Round the front half of a delivery robot's base, the raw edge of the bottom plate needs a cover that shoes and mops can hit. Places are from the point midway between the driven wheels. The 5 mm plate has its underside 27 mm above the floor; its bowed outline reaches 254 mm ahead and 233 to each side. It has M4 threads at 62, 160 and 218 mm to each side, lying 246, 227 and 97 mm ahead. The cover above begins 46 mm over the floor, and there reaches 247 mm to each side and 249.5 mm ahead; in front of it hangs the bumper, from 48 mm up. A rear skirt takes over at a seam that leans back by 9 degrees, from 11 mm ahead of the axle at 24 mm over the floor to 8 mm at 46 mm. Stay at least 20 mm off the floor, and no more than 268 mm ahead, so that the bumper always touches first. On each side, 20 mm ahead of the axle, a thin toe of the cover above hangs down inside the sill to 27.5 mm over the floor. The toe's outer edge runs from 243 mm to the side at 46 mm up to 234 mm at its tip, and the sill keeps it from moving outward. It bears no other load but such knocks. Make 2,000 a year.

The edge is long, curved in plan and in full view, which suits a moulding at this volume. PC-ABS stands knocks and cleaning.

It is a shallow cup, 21.5 mm high. A 3 mm flange, 16 mm wide, lies under the plate and takes the screws; the wall rises from it to 0.5 mm under the cover above. At the sides the two stand edge to edge; at the front the wall stands about 10 mm ahead of that cover, and its edge is free under the bumper. The cover begins at 46 mm, and a wall up to that height would leave no play between two mouldings where they meet, so it ends at 45.5 mm. The wall leans outward all the way up, by 10 mm at the sides and 5 at the front, so it leaves a simple two-part mould without slides. At the front it reaches 263 mm, 5 mm behind the limit.

So long a part shrinks by a varying amount. The holes are made for screws with a 5 mm shoulder, which is drawn down on the metal, so the plastic isn't squeezed. The middle pair has 5.5 mm holes and sets the place. The other four are 6.5 mm and let the ends lie up to 0.75 mm off.

The model, in build123d:

```python
"""Sill. A shallow cup round the front of the bottom plate, under the bumper.

The origin lies on the floor, midway between the driven wheels; z is up, and the front is toward -y.
"""

from math import sqrt
from build123d import *

X = Vector(1, 0, 0)
Z = Vector(0, 0, 1)
SIDES = (1, -1)  # the robot's left and right


def both(*points):
    """Each point and its mirror image across the robot."""
    return [(side * p[0], *p[1:]) for p in points for side in SIDES]


WALL = 3
SEAM = 0.2  # each cover stands back this far from a seam
STEP_HOLES = (5.5, 6.5)
HALF_W, FRONT, REAR, CORNER_R = 249, 256, 259, 90
SIDE_R, REAR_SIDE_R, END_R, WAIST_Y = 500, 1050, 900, -5
SILL_Z = 24
SILL_TOP = 45.5  # the cover above begins at 46; the rest is play
BOTTOM_Z = 27
SILL_IN = 12
SILL_FORE = -14
SILL_FLANGE = 28
SILL_ROWS = [(SILL_Z, SILL_IN, SILL_FORE, 0), (SILL_TOP, 2, -9, 0)]
SILL_SCREWS = both((62, -246), (160, -227), (218, -97))
LEAN, ARCH_Y, ARCH_Z = 9, 24, 380
ARCH = Pos(0, ARCH_Y, ARCH_Z) * Rot(-LEAN, 0, 0)
BASE_SEAM = 21  # the seam with the rear skirt lies this far behind ARCH's plane, which leans back by LEAN degrees


def rod(at, way, d, length, end_d=None):
    """A cylinder, or a cone that ends at end_d, from a point along a direction."""
    plane = Plane(Vector(*at), z_dir=way)
    return Solid.make_cone(d / 2, end_d / 2, length, plane) if end_d else Solid.make_cylinder(d / 2, length, plane)


def block(x0, x1, y0, y1, z0, z1):
    return Solid.make_box(x1 - x0, y1 - y0, z1 - z0, Plane((x0, y0, z0)))


def ruled(*wires):
    return Solid.make_loft(list(wires), ruled=True)


def prism(wire, way):
    return Solid.extrude(Face(wire), way)


def bowed(z, half, front, rear, corner, side_r, end_r, waist=0, rear_side_r=None):
    """An outline of tangent arcs: bowed sides and ends, round corners. The sides may be bowed otherwise behind the waist."""
    widest, turns = Vector(half, waist, z), []
    for end, way, r in ((front, -1, side_r), (rear, 1, rear_side_r or side_r)):
        side, hub = widest - X * r, Vector(0, way * (end - end_r), z)
        a, b, d, u = r - corner, end_r - corner, (hub - side).length, (hub - side).normalized()
        along = (a * a - b * b + d * d) / (2 * d)
        centre = side + u * along + Z.cross(u) * (way * sqrt(a * a - along * along))
        on_side, on_end = side + (centre - side) * (r / a), hub + (centre - hub) * (end_r / b)
        turns.append([on_end, centre + ((on_side + on_end) / 2 - centre).normalized() * corner, on_side])
        if rear_side_r:
            turns[-1].append(side + ((on_side + widest) / 2 - side).normalized() * r)
    left = [*turns[0], widest, *turns[1][::-1]]
    points = [*left, Vector(0, rear, z), *(Vector(-p.X, p.Y, z) for p in left[::-1]), Vector(0, -front, z), left[0]]
    return Wire([Edge.make_three_point_arc(*points[k:k + 3]) for k in range(0, len(points) - 1, 2)])


def plan(z, inset=0, fore=0, aft=0):
    """The base's outline at a height."""
    return bowed(z, HALF_W - inset, FRONT - inset - fore, REAR - inset - aft, CORNER_R - inset, SIDE_R - inset, END_R - inset, WAIST_Y, REAR_SIDE_R - inset)


def wall(rows, depth, below=0, above=0):
    """What lies more than depth inside a wall through these rows, run on below and above them (or cut short, if negative)."""
    rows = [list(r) for r in rows]
    for end, near, more in ((0, 1, below), (-1, -2, above)):
        rows[end] = [u + (u - v) * more / abs(rows[end][0] - rows[near][0]) for u, v in zip(rows[end], rows[near])]
    return ruled(*(plan(z, inset + depth, fore, aft) for z, inset, fore, aft in rows))


def before_seam(gap=SEAM):
    return ARCH * block(-400, 400, -500, BASE_SEAM - gap, -500, 100)


def holes(points, d, z0, z1):
    """Upright holes in the piece that is being built."""
    add([rod((x, y, z0), Z, d, z1 - z0) for x, y in points], mode=Mode.SUBTRACT)


def step_holes(screws, z0, z1):
    """Holes for the shoulder screws of a long moulding: the middle pair, listed first, sets its place, and the others have more room."""
    for places, d in zip((screws[:2], screws[2:]), STEP_HOLES):
        holes(places, d, z0, z1)


with BuildPart() as sill:
    add(wall(SILL_ROWS, 0))
    add(wall(SILL_ROWS, WALL + 0.3, -WALL, 2), mode=Mode.SUBTRACT)
    add(prism(plan(SILL_Z - 1, SILL_FLANGE, SILL_FORE), Z * 6), mode=Mode.SUBTRACT)
    add(before_seam(), mode=Mode.INTERSECT)
    step_holes(SILL_SCREWS, SILL_Z - 1, BOTTOM_Z + 1)

result = sill.part
```
